Cabinet doors must keep dry nitrogen in at up to 40 Pa above the room. Each door has a closed loop of seal on its inner face; this is the length along the top or bottom edge.

Interfaces:
- The loop measures 570 x 498 mm outside, and this part makes a 570 mm side. Its ends are glued to the lengths along the other two sides.
- Its bed on the door is flat and 15 mm wide. The frame opposite is flat, smooth steel.
- With the door latched, bed and frame are 8 mm apart, give or take 0.5 mm.
- One hand-turned latch squeezes the whole loop, so it must be soft.

It meets dry gas and isopropanol, and is opened and closed daily for years. Quantity: 4,800 a year.

A soft seal that follows a gap of 7.5 to 8.5 mm needs height to spare. I make it 11 mm high, so it is squeezed by 27% at 8 mm, and by 23 to 32% at the ends of the tolerance.

A solid strip would push back hard around the whole loop. This one is a hollow D with 1.5 mm walls: the crown folds down into the hollow instead of being crushed. The flat base is 14 mm wide, for glue on the 15 mm bed.

Closed-cell EPDM sponge doesn't let gas through its pores, and it stands isopropanol. The section is even along its length, so it is extruded and cut. Both ends are mitred at 45 degrees, 570 mm long outside and 542 mm inside. The glued mitres close the hollow at the corners, where butt joints would leave its end open.

Without a vent, the closed hollow would trap its air, and the loop would not be soft enough. If the squeeze takes a sixth of the hollow's volume, the air's pressure rises by about 20 kPa; on a crown pressed 8 mm wide along 2.1 m of loop, that would add over 300 N to the loop's push on the door. The push is centred about midway between hinges and latch, so the latch would have to overcome about half of it. So I have a 2 mm hole punched at mid-length, 3 mm above the base, through the wall on its 570 mm side only. That side faces the room, so the air can escape while the inner wall and the crown still keep the nitrogen in. The hollows meet at the mitres, so the hole also vents the other two sides, as long as the glue stays on the cut walls and doesn't plug the hollow.

The part in build123d (millimetres):

```python
"""Long gasket."""

from build123d import *

DOOR_W = 574
GASKET_W, GASKET_H, GASKET_IN = 14, 11, 2
AIR_HOLE, AIR_HOLE_Z = 2, 3  # diameter, and height above the base
CUT = Mode.SUBTRACT


def gasket_section():
    with BuildSketch() as section:  # hollow D
        Rectangle(GASKET_W, GASKET_H, align=(Align.CENTER, Align.MIN))
        fillet(section.vertices().group_by(Axis.Y)[-1], 6)
        offset(amount=-1.5, mode=CUT)
    return section.face()


side_length = DOOR_W

length = side_length - 2 * GASKET_IN
with BuildPart() as strip:
    extrude(Plane.YZ.offset(-length / 2) * gasket_section(), length, dir=(1, 0, 0))
    with BuildSketch():  # mitres
        Trapezoid(length, GASKET_W, 45)
    extrude(amount=2 * GASKET_H, both=True, mode=Mode.INTERSECT)
    with Locations((0, -GASKET_W / 2, AIR_HOLE_Z)):  # vents the hollow to the room, through the outer wall only
        Cylinder(AIR_HOLE / 2, 6, rotation=(90, 0, 0), mode=CUT)

result = strip.part
```
